One rudder and one elevator of a drone are each moved by a servo lying on its side behind a hatch, and this piece, 40 a year, closes the hatch and carries the servo. Take the shaft's axis as y 0, z 0 and the lugs' seat as x 0, with the shaft toward -x: the case is 15 mm wide, spans y -27.5 to 8 and reaches x 22, and its lugs have holes at y -31.25 and 11.75, z ±4. The skin's opening spans x -26.4 to 30.4 and y -42.9 to 23.4 at z -7.5; the frame behind it is open from x -20 to 24 and y -36.5 to 17, with screw holes at x -21.8 and 25.8, y -38.3 and 18.8. A 3 mm thick and 7 mm wide arm at x -13 to -16 points out through the hatch, drives a pushrod 24 mm from the shaft at x -20.5, swings 25° each way and delivers 2.4 N m at most, in rain and sun.

Making hatch and servo bracket one piece lets the servo come out on four screws. It is printed in ASA, flat on its cover, so the posts grow straight up without supports.

The cover is 56 × 65.5 × 2 mm, at least 0.4 mm clear of the opening all round. Two posts, 15 mm high to match the case and 7.7 mm thick, stand 36.1 mm apart, so the 35.5 mm case drops between them. They pass the frame's opening with 1 mm to spare at least.

The lugs screw into 1.7 mm pilot holes, 10 mm deep, along the shaft's direction. At full torque, with the arm square to it, the pushrod pulls with 2.4 / 0.024 = 100 N, or 25 N on each of the four screws. The torque itself loads the pairs of screws, 43 mm apart, with 2.4 / 0.043 = 56 N, or 28 N each, at right angles to that, so each screw carries √(25² + 28²) = 37.5 N across its axis. As the pushrod runs 20.5 mm from the lugs' seat, it also pulls on one pair along the screws with 100 × 20.5 / 43 = 48 N, or 24 N each.

A 5 × 27 mm slot gives the arm 1 mm on each face and room for its whole swing. Four 2.4 mm holes take the cover's screws.

CAD program (FreeCAD, mm):

```python
"""Right hand tail servo mount."""

import FreeCAD as App
import Part
from FreeCAD import Vector


class TAIL_SERVO:
    """15 mm midi case"""
    length = 35.5
    width = 15
    below = 22
    output = 8
    lug = 7
    holes = 43
    across = 8
    screw = 2.2


ARM_FROM = 13
ARM_TO = 16
COVER = 2
COVER_RIM = 7


def corners(width, length):
    """The four places of a rectangular hole pattern."""
    return [(i * width / 2, k * length / 2) for i in (-1, 1) for k in (-1, 1)]


def block(xs, ys, zs):
    """Feature: a box between limits."""
    size = [abs(b - a) for a, b in (xs, ys, zs)]
    return Part.makeBox(*size, Vector(min(xs), min(ys), min(zs)))


def boss(d, start, end):
    """Feature: a cylinder from one point to another."""
    way = Vector(*end) - Vector(*start)
    return Part.makeCylinder(d / 2, way.Length, Vector(*start), way)


def panel(xs, ys, zs, radius):
    """Feature: a plate between limits, with rounded corners."""
    plate = block(xs, ys, zs)
    upright = [e for e in plate.Edges if e.BoundBox.ZLength > abs(zs[1] - zs[0]) / 2]
    return plate.makeFillet(radius, upright)


def hatch_limits(servo, grow):
    """The outline of the servo's cover, widened by grow."""
    grow = grow + COVER_RIM - 1
    return (-servo.below - 2 - grow, ARM_TO + 4 + grow), (servo.output - servo.length - servo.lug - 2 - grow, servo.output + servo.lug + 2 + grow)


def hatch_screws(servo):
    xs, ys = hatch_limits(servo, -4.2)
    return [(x, y) for x in xs for y in ys]


def lug_holes(servo):
    """The servo's four fixing holes, across and along its case."""
    return [(x, y + servo.output - servo.length / 2) for x, y in corners(servo.across, servo.holes)]


def servo_mount(servo):
    """A hatch cover with two posts, on which the servo lies on its side."""
    half, front = servo.width / 2, servo.output - servo.length
    zs = (-half - COVER, -half)
    cover = panel(*hatch_limits(servo, 1e-3), zs, 5)
    cuts = [panel((ARM_FROM - 1, ARM_TO + 1), (-half - 6, half + 6), zs, 1.5)]
    cuts += [boss(2.4, (x, y, zs[0]), (x, y, zs[1])) for x, y in hatch_screws(servo)]
    cover = cover.cut(cuts)

    posts = [
        block((-10, 0), ys, (-half, half))
        for ys in ((front - servo.lug - 1, front - 0.3), (servo.output + 0.3, servo.output + servo.lug + 1))
    ]
    piece = cover.multiFuse(posts).removeSplitter()
    bores = [boss(round(0.78 * servo.screw, 1), (0, y, z), (-10, y, z)) for z, y in lug_holes(servo)]
    return piece.cut(bores)


part = servo_mount(TAIL_SERVO)

result = part.mirror(Vector(0, 0, 0), Vector(1, 0, 0))
Part.show(result)
```
